- Spacer post beside the nose camera of a small quadcopter; two in each aircraft, 1,000 a year.
- It stands on a floor plate and carries a roof plate. The faces are 30 mm apart.
- An M3 screw enters from each end, 5.2 mm deep below and 4.4 mm above, tightened to 0.15 N m.
- The highest pull along the post is 28 N, when a hand lifts the aircraft by its action camera.
- Room: a camera plate's edge lies 4 mm from the post's axis and the propeller's circle 8.1 mm. At mid-height the camera's case swings to 2.6 mm from the axis when it is tilted up. At the foot the nose bumper's lip, which rises 1.3 mm above the floor plate, lies 3.4 mm from the axis.
- It works outdoors, in wet grass at times, and every gram counts.

Strength hardly matters here. At 0.15 N m a screw pulls about 250 N, which is 15 MPa over the threaded end, and 28 N puts only about 3 MPa on the thinnest part. What sets the diameter is wall round the M3 threads. Ends of 5.5 mm leave 1.25 mm and stay 1.25 mm clear of the camera plate and 0.6 mm clear of the bumper's lip.

I turn the post from 6061-T6 bar and anodise it black against the wet. The threads are 8 mm deep, so neither screw bottoms. The 2.5 mm tapping hole runs right through, which saves weight and lets the tap's chips out. Between the threaded ends the post narrows to 4.6 mm, for the same reason of weight and to let the camera tilt: its case passes 0.3 mm from the waist and would strike a straight 5.5 mm post. Each end has a 0.3 mm chamfer.

The model, in FreeCAD:

```python
"""Long standoff."""

import FreeCAD as App
import Part
from FreeCAD import Vector

LONG_POST = 30
M3 = 3
M3_CORE = 2.5
POST_END_D = 5.5
POST_WAIST_D = 4.6
POST_END = 7
POST_THREAD, POST_CHAMFER = 8, 0.3


def revolved(profile):
    """A solid of revolution about z from points (radius, z)."""
    parts = []
    for (r0, z0), (r1, z1) in zip(profile, profile[1:]):
        if r0 == r1:
            parts.append(Part.makeCylinder(r0, z1 - z0, Vector(0, 0, z0)))
        else:
            parts.append(Part.makeCone(r0, r1, z1 - z0, Vector(0, 0, z0)))
    return parts[0].multiFuse(parts[1:]).removeSplitter()


length = LONG_POST
end_d = POST_END_D
waist_d = POST_WAIST_D

r, step = end_d / 2, (end_d - waist_d) / 2
waist = [(r, POST_END), (waist_d / 2, POST_END + 2 * step), (waist_d / 2, length - POST_END - 2 * step), (r, length - POST_END)]
post = revolved([(r - POST_CHAMFER, 0), (r, POST_CHAMFER), *waist, (r, length - POST_CHAMFER), (r - POST_CHAMFER, length)])
post = post.cut(Part.makeCylinder(M3_CORE / 2, length))
for z in (0, length - POST_THREAD):
    post = post.cut(Part.makeCylinder(M3 / 2, POST_THREAD, Vector(0, 0, z)))

result = post
Part.show(result)
```
